Each thruster of an underwater vehicle is tilted by a standard-size servo, which must be held square to the shaft it turns. The datum is the servo's output axis; x runs along its case.

- The case is 40.4 × 20 mm, centred at x = −10.1.
- Its ears have four holes, 49.5 × 10 mm apart about the same centre, for M3 screws.
- The servo's lead leaves the case on the side of the ears away from the output, and must not have to be threaded through anything.
- Four standoffs with M4 threads end in one plane, at (±17, ±17).
- The servo can stall at 3.2 N m.
- The space is flooded with pool water.
- Four are needed a year.

A flat plate across the standoffs is enough, because the only real load is torque in its own plane. At stall the ears press with 3.2 / 0.0495 = 65 N at each end, shared by two screws.

I cut it from 3.04 mm 5052 aluminium by laser. The ears lie behind the plate and only the top of the case passes through it, so the lead stays outside the opening. The M3 holes are tapped in the plate itself, so no nuts are needed.

The opening has 0.25 mm of play all round the case. The outline, 66 × 46 mm, is shifted 9 mm along the case, since the servo's output is not at its middle. Four 4.5 mm holes take the M4 screws and leave a little room to centre the servo on the shaft.

The part in CadQuery (millimetres):

```python
"""Servo plate."""

import cadquery as cq

PLATE = 3.04  # thickness of the aluminium sheet
CLEAR = {2.5: 2.7, 3: 3.4, 4: 4.5, 5: 5.5, 6: 6.6, 10: 10.2}
PILLAR = 17
SERVO_CASE = (40.4, 20)
SERVO_AXIS = 10.1
SERVO_HOLES = (49.5, 10)
SERVO_MID = SERVO_AXIS - SERVO_CASE[0] / 2
SERVO_PLATE, SERVO_PLATE_X = (66, 46), -9
SIDES = (1, -1)


def corners_of(width, length, x=0, y=0):
    return [(x + i * width / 2, y + j * length / 2) for i in SIDES for j in SIDES]


PILLARS = corners_of(2 * PILLAR, 2 * PILLAR)
EAR_HOLES = corners_of(*SERVO_HOLES, SERVO_MID)

plate = (
    cq.Workplane("XY")
    .center(SERVO_PLATE_X, 0)
    .rect(*SERVO_PLATE)
    .extrude(PLATE)
    .edges("|Z")
    .fillet(6)
)

cutouts = (
    cq.Workplane("XY")
    .moveTo(SERVO_MID, 0)
    .rect(SERVO_CASE[0] + 0.5, SERVO_CASE[1] + 0.5)
    .extrude(PLATE)
)
pillar_holes = cq.Workplane("XY").pushPoints(PILLARS).circle(CLEAR[4] / 2).extrude(PLATE)
ear_holes = cq.Workplane("XY").pushPoints(EAR_HOLES).circle(1.5).extrude(PLATE)

result = plate.cut(cutouts).cut(pillar_holes).cut(ear_holes)
```
